One sheet of the stator core of a six-pole, three-phase servo motor. The stacked core is 230 mm long and all its sheets are alike.

- Outside: a round aluminium seat of 170 mm, with 0.1 mm of play on the diameter for adhesive.
- Inside: a rotor of 93.5 mm, with an air gap of 0.75 mm.
- Winding: 36 slots with one coil side each, 11 turns of four 1.32 mm wires, laid in through the slot mouth. A slot liner 0.25 mm thick goes round them.
- Flux: 6.3 mWb a pole, at up to 100 Hz.
- The stacking fixture clocks the sheets on a 6 mm wide key at the rim.
- 184,000 a year.

At 184,000 a year the sheet is punched on a progressive die, from 0.5 mm M400-50A. That thickness is enough for 100 Hz and makes 460 sheets a core.

The outside is 169.9 mm and the bore 95 mm. The teeth have parallel flanks 4.8 mm apart, so the flux density stays even along them. The fullest tooth carries (π/2) x 6.3 / 6 = 1.65 mWb, or 1.5 T over 4.8 x 230 mm. Behind the slots 10.2 mm of iron carries half a pole's flux at about 1.35 T.

That leaves a slot of some 145 mm² for 60 mm² of copper and its liner. Its floor is round, so the liner has no sharp corner to follow. The 2.5 mm mouth lets single wires through. The notch for the fixture is 6 mm wide and 1.45 mm deep, and lies behind a tooth, where no slot thins the iron.

The model, in build123d:

```python
"""Stator lamination."""

import math
from build123d import *

SHEET = 0.5
STATOR_D = 170
STATOR_BORE = 95
STATOR_PLAY = 0.1
NOTCH_W, NOTCH_AT = 6, 83.5  # clocks the sheets in the stacking fixture, and the core on the bonding mandrel
SLOTS, TOOTH, SLOT_MOUTH, SLOT_AT = 36, 4.8, 2.5, 71  # SLOT_AT: the centre of the slot's round floor
TIP_R, NECK_R = 48.5, 49.7
SLOT_PITCH = 360 / SLOTS


def polar(r, angle):
    return r * math.cos(math.radians(angle)), r * math.sin(math.radians(angle))


def grid(x, y):
    return [(a * x / 2, b * y / 2) for a, b in ((1, 1), (-1, 1), (-1, -1), (1, -1))]


def sketch_of(corners, plane=Plane.XZ):
    radii = [c[2] if len(c) > 2 else 0 for c in corners]
    with BuildSketch(plane) as sketch:
        with BuildLine():
            if any(radii):
                FilletPolyline([c[:2] for c in corners], radius=radii, close=True)
            else:
                Polyline([c[:2] for c in corners], close=True)
        make_face()
    return sketch.sketch


def slot_side(x, inset=0.0):
    """Half the width of a slot, between teeth with parallel flanks."""
    half = math.radians(SLOT_PITCH / 2)
    return x * math.tan(half) - (TOOTH / 2 + inset) / math.cos(half)


def slot_floor(inset=0.0):
    """The radius of a slot's round floor, and where a flank runs into it."""
    r = polar(SLOT_AT, SLOT_PITCH / 2)[1] - TOOTH / 2 - inset
    x, y = polar(r, 90 + SLOT_PITCH / 2)
    return r, (SLOT_AT + x, y)


def slot_sketch(start, inset=0.0, mouth=()):
    r, (x, y) = slot_floor(inset)
    side = [(x, y), (start, slot_side(start, inset)), *mouth]
    with BuildSketch() as slot:
        with BuildLine():
            Polyline(*side, *[(a, -b) for a, b in side[::-1]])
            ThreePointArc((x, -y), (SLOT_AT + r, 0), (x, y))
        make_face()
    return slot.sketch


SLOT_NECK = [(TIP_R, SLOT_MOUTH / 2), (STATOR_BORE / 2 - 1.5, SLOT_MOUTH / 2)]
SLOT_ANGLES = [(k + 0.5) * SLOT_PITCH for k in range(SLOTS)]
STATOR_NOTCH = [(x, y - NOTCH_AT - 1.1) for x, y in grid(NOTCH_W, 2.2)]

slot, notch = slot_sketch(NECK_R, mouth=SLOT_NECK), sketch_of(STATOR_NOTCH, Plane.XY)
with BuildPart() as lamination:
    with BuildSketch():
        Circle((STATOR_D - STATOR_PLAY) / 2)
        Circle(STATOR_BORE / 2, mode=Mode.SUBTRACT)
        add(notch, mode=Mode.SUBTRACT)
        with PolarLocations(0, SLOTS, start_angle=SLOT_ANGLES[0]):
            add(slot, mode=Mode.SUBTRACT)
    extrude(amount=SHEET)

result = lamination.part
```
